A cutting head's protective glass has to come out sideways, by hand, without taking the optics apart. Design its carrier; 50 a year.

Datum: the slot's floor, z = 0, on the beam's axis. The slot is 38 mm wide and 14 mm high, its inner end round and concentric with the beam, and it opens toward −y. A sprung ring seal, 20 × 26 mm, stands 0.6 mm out of the floor and wants pressing down by 0.4 mm. Nitrogen at 16 bar acts inside it, from below. The beam is up to 17.2 mm wide there.

The glass is 28 × 4 mm, on an O-ring of 22 × 2 mm, under a threaded ring M30 × 1, 4.7 mm high. A front plate closes the slot; its inner face lies at y = −26, with two M3 screws at x ±10, z = 7.

Gas pushes the carrier up with 1.6 N/mm² × 531 mm² = 850 N, so its top must bear on the slot's roof. I make it 13.8 mm thick: against the roof, its underside is 0.2 mm off the floor and presses the seal by the 0.4 mm it wants. The lower edges have a 0.8 mm chamfer, except at the front, so that it rides onto the seal instead of cutting it.

It is milled from 6061 flat bar, 37.8 mm wide with a round end, which leaves 0.1 mm a side in the slot.

From above come the M30 × 1 thread, a 28.1 mm seat for the glass, and a recess 1.6 mm deep that squeezes the O-ring by a fifth. Gas presses the glass toward the threaded ring. An 18 mm hole passes the beam and leaves a flat land for the seal. The hole's lower edge crosses the front of the seal each time the carrier goes in or out, where the seal springs about 0.4 mm up into the hole, and a sharp edge can cut it. So this edge has a 0.8 mm chamfer too: that opens the hole to 19.6 mm at the underside, still inside the seal's 20 mm. Two M3 threads, 7 mm deep, hold the front.

The model, in build123d:

```python
"""Glass drawer. The slot's floor, the brief's z = 0, is at z = 100 here."""

import math
from collections import namedtuple
from build123d import *

Holes = namedtuple("Holes", "face spots d depth kind sink pitch", defaults=("drill", None, None))
WAYS = {"+X": (1, 0, 0), "-X": (-1, 0, 0), "+Y": (0, 1, 0), "-Y": (0, -1, 0), "+Z": (0, 0, 1), "-Z": (0, 0, -1)}
CENTRE = [(0, 0)]


def facing(way, x=0, y=0, z=0):
    """The plane through a point that looks along an axis."""
    return Plane((x, y, z), x_dir=(0, 1, 0) if way[1] == "X" else (1, 0, 0), z_dir=WAYS[way])


def polar(r, angle, x=0, y=0):
    return x + r * math.cos(math.radians(angle)), y + r * math.sin(math.radians(angle))


def circle_of(pcd, n, start=0):
    return [polar(pcd / 2, start + 360 * k / n) for k in range(n)]


PITCH = {3: 0.5, 4: 0.7, 5: 0.8, 6: 1, 8: 1.25, 10: 1.5, 12: 1.75, 16: 2, 20: 2.5}
TAP_DRILL = {3: 2.5, 4: 3.3, 5: 4.2, 6: 5, 8: 6.8, 10: 8.5, 12: 10.2, 16: 14, 20: 17.5}
LEAD = 0.5  # lead-in of seats and spigots
O_CORD = 2
O_SQUEEZED = 1.6
O_RINGS = {"Swivel": (195, O_CORD), "Shoulder": (178, O_CORD), "Elbow": (126, O_CORD), "Deck": (100, O_CORD), "Hub": (60, O_CORD), "Main motor": (112, 1.5), "Elbow motor": (96, 1.5),
           "Trunnion": (67, 1.5), "Twist": (75, 1.5), "Lens": (33, O_CORD), "Glass": (22, O_CORD), "Focus": (42.5, O_CORD)}  # bore, cord


def seat(face, d, depth, kind="bore"):
    return Holes(face, CENTRE, d, depth, kind)


def o_ring_recess(face, name):
    """The O-ring lies against its wall, and the face that closes it squeezes the cord by a fifth."""
    bore, cord = O_RINGS[name]
    return seat(face, bore + 2 * cord, cord * O_SQUEEZED / O_CORD, "mill")


DOWEL_SLOT = 2
SNOUT_BORE = 18
HEAD_LOW = 100
GLASS_D = 28
RETAINER_D = 30
RETAINER_PITCH = 1
DRAWER_W, DRAWER_H, DRAWER_PLAY, DRAWER_FLOOR, DRAWER_FLAT, DRAWER_LEAD = 38, 14, 0.2, 5, 24, 0.8
FOAM_SQUEEZED = 2
DRAWER_LOW, GLASS_Z, DRAWER_MID, DRAWER_TOP, DRAWER_OUT = HEAD_LOW + DRAWER_PLAY, HEAD_LOW + DRAWER_FLOOR, HEAD_LOW + DRAWER_H / 2, HEAD_LOW + DRAWER_H, DRAWER_FLAT + FOAM_SQUEEZED
DRAWER_THREAD = Holes(facing("+Z", z=DRAWER_TOP), CENTRE, RETAINER_D, 4.5, "tap", None, RETAINER_PITCH)
DRAWER_TAPS = Holes(facing("-Y", y=-DRAWER_OUT, z=DRAWER_MID), circle_of(20, 2), 3, 7, "tap")
DRAWER_SEAT = seat(DRAWER_THREAD.face, GLASS_D + 0.1, DRAWER_TOP - GLASS_Z, "mill")
DRAWER_RECESS = o_ring_recess(facing("+Z", z=GLASS_Z), "Glass")
DRAWER_APERTURE = seat(DRAWER_THREAD.face, SNOUT_BORE, DRAWER_H, "drill")
DOWN = (Align.CENTER, Align.CENTER, Align.MAX)
CUT = Mode.SUBTRACT


def tap_drill(holes):
    return holes.d - holes.pitch if holes.pitch else TAP_DRILL[holes.d]


def tap_run(holes):
    """How far the tap drill goes past the thread."""
    return 3 * (holes.pitch or PITCH[holes.d])


def slot_ends(holes):
    spot = Vector(holes.spots[-1])
    return [spot + spot.normalized() * end * DOWEL_SLOT / 2 for end in (1, -1)]


def drill(*patterns):
    for holes in patterns:
        if holes.kind == "dowel":
            with BuildSketch(holes.face) as slot:
                SlotCenterPoint(holes.spots[-1], slot_ends(holes)[0], holes.d)
            extrude(slot.sketch, amount=-holes.depth, mode=CUT)
            holes = holes._replace(spots=holes.spots[:-1])
        if not holes.spots:
            continue
        with Locations(*(Location(holes.face) * Pos(x, y) for x, y in holes.spots)):
            Cylinder(holes.d / 2, holes.depth, align=DOWN, mode=CUT)
            if holes.kind == "tap":
                Cylinder(tap_drill(holes) / 2, holes.depth + tap_run(holes), align=DOWN, mode=CUT)
            if holes.kind == "bore":
                Cone(holes.d / 2, holes.d / 2 + LEAD, LEAD, align=DOWN, mode=CUT)
            if holes.sink:
                Cylinder(holes.sink[0] / 2, holes.sink[1], align=DOWN, mode=CUT)
            if holes.kind == "jig":
                with Locations((0, 0, -holes.sink[1])):
                    Cone(0, holes.sink[0] / 2, holes.sink[0] / 2 / math.tan(math.radians(59)), align=DOWN, mode=CUT)


def drawer_outline(z, less=0, out=DRAWER_OUT):
    with BuildSketch(Plane.XY.offset(z)) as outline:
        Circle((DRAWER_W - less) / 2)
        Rectangle(DRAWER_W - less, out, align=(Align.CENTER, Align.MAX))
    return outline.sketch


with BuildPart() as drawer:
    extrude(drawer_outline(DRAWER_LOW, DRAWER_PLAY), amount=DRAWER_TOP - DRAWER_LOW)
    drill(DRAWER_THREAD, DRAWER_SEAT, DRAWER_RECESS, DRAWER_APERTURE, DRAWER_TAPS)
    chamfer(drawer.edges().group_by(Axis.Z)[0].sort_by(Axis.Y)[1:], DRAWER_LEAD)  # the outline and the beam's hole ride onto the seal

result = drawer.part
```
